A small servo motor's stator is a 51.5 mm stack of these sheets, handled as one solid block.
- Rotor: eight poles, 29 mm across, 3,000 rpm; air gap 0.5 mm; peak flux in the gap 0.78 T
- Twelve coils, one per tooth, each of 80 turns of 0.45 mm wire, laid by a needle 1.2 mm thick; liners 0.2 mm thick
- Aluminium housing with a 54 mm bore, heated for assembly; the stack must stay tight at 60 K rise
- An M3 screw in the housing keys the stack: its tip ends 25.7 mm from the axis, in line with a tooth
- Peak torque 2.4 N m
- Low cost matters more than the last watt
- 2,060,000 sheets a year

The field turns over at 4 × 50 = 200 Hz, so plain steel would run hot. M400-50A, 0.5 mm thick, is a cheap grade that suits; 0.35 mm sheet would take 147 pieces per stack. At two million a year a progressive die pays; a phosphate coat insulates the sheets.

The teeth are 3.5 mm wide. Each gathers 0.78 × 15/4 × 2 sin 60° = 5.1 T mm, or 1.45 T in the steel. The yoke is 2.2 mm at the slots, for 0.78 × 15/4 / 2.2 = 1.3 T, and 1.76 mm beside the key groove, for 1.7 T.

The bore is 30 mm, for the gap. The slot mouths are 2.2 mm: the needle plus 0.5 mm a side for liners and play. The outside is 54.08 mm, for a shrink fit.

Four round notches take weld seams, and a 3.3 mm groove takes the key. All lie behind teeth, where the yoke is thickest.

CAD program (CadQuery, mm):

```python
"""Stator lamination."""

from math import cos, radians, sin
import cadquery as cq

FRAME = 60
STATOR_D = 54
SHEET_T = 0.5
SHRINK_FIT = 0.08
SLOTS, STATOR_BORE = 12, 30
SLOT_PITCH = 360 / SLOTS
TOOTH_W, TOOTH_TIP, TOOTH_ROOT, SLOT_MOUTH, SLOT_R = 3.5, 16, 24, 2.2, 0.4
WELD_NOTCHES, WELD_NOTCH_D = 4, 2
LOCK_SCREW_L = 4
LOCK_NOTCH_W = 3.3
LOCK_SUNK = 0.3
LOCK_FLOOR = FRAME / 2 - LOCK_SCREW_L - LOCK_SUNK


def on_tooth(along, across, side):
    """A point of the slot on the X axis, given along and across the tooth on that side of it."""
    angle = radians(side * SLOT_PITCH / 2)
    return (
        along * cos(angle) + side * across * sin(angle),
        along * sin(angle) - side * across * cos(angle),
    )


def slot_wall(inset, lip):
    """Corners of the slot on the X axis, from under one tooth tip round to the other; inset moves them inward."""
    flank, tip, root = TOOTH_W / 2 + inset, TOOTH_TIP + inset, TOOTH_ROOT - inset
    half = [(tip, TOOTH_W / 2 + lip), (tip, flank), (root, flank)]
    return [*(on_tooth(*p, -1) for p in half), (root / cos(radians(SLOT_PITCH / 2)), 0), *(on_tooth(*p, 1) for p in half[::-1])]


def toothed_ring(outside, bore):
    """Yoke and teeth, with a tooth on the X axis."""
    mouth = (
        cq.Workplane("XY")
        .center(TOOTH_TIP, 0)
        .rect(2 * SLOT_MOUTH, SLOT_MOUTH)
        .extrude(SHEET_T)
    )
    slot = (
        cq.Workplane("XY")
        .polyline(slot_wall(0, TOOTH_W / 2))
        .close()
        .extrude(SHEET_T)
        .edges("|Z")
        .fillet(SLOT_R)
        .union(mouth)
    )
    ring = cq.Workplane("XY").circle(outside / 2).circle(bore / 2).extrude(SHEET_T)
    for i in range(SLOTS):
        ring = ring.cut(slot.rotate((0, 0, 0), (0, 0, 1), (i + 0.5) * SLOT_PITCH))
    return ring


def key_notch():
    """The groove that runs on the tip of the lock screw."""
    return (
        cq.Workplane("XY")
        .center(0, LOCK_FLOOR + LOCK_SCREW_L / 2)
        .rect(LOCK_NOTCH_W, LOCK_SCREW_L)
        .extrude(SHEET_T)
    )


teeth = toothed_ring(STATOR_D + SHRINK_FIT, STATOR_BORE)
weld_notches = (
    cq.Workplane("XY")
    .polarArray(STATOR_D / 2, SLOT_PITCH, 360, WELD_NOTCHES)
    .circle(WELD_NOTCH_D / 2)
    .extrude(SHEET_T)
)
lamination = teeth.cut(weld_notches).cut(key_notch())

result = lamination
```
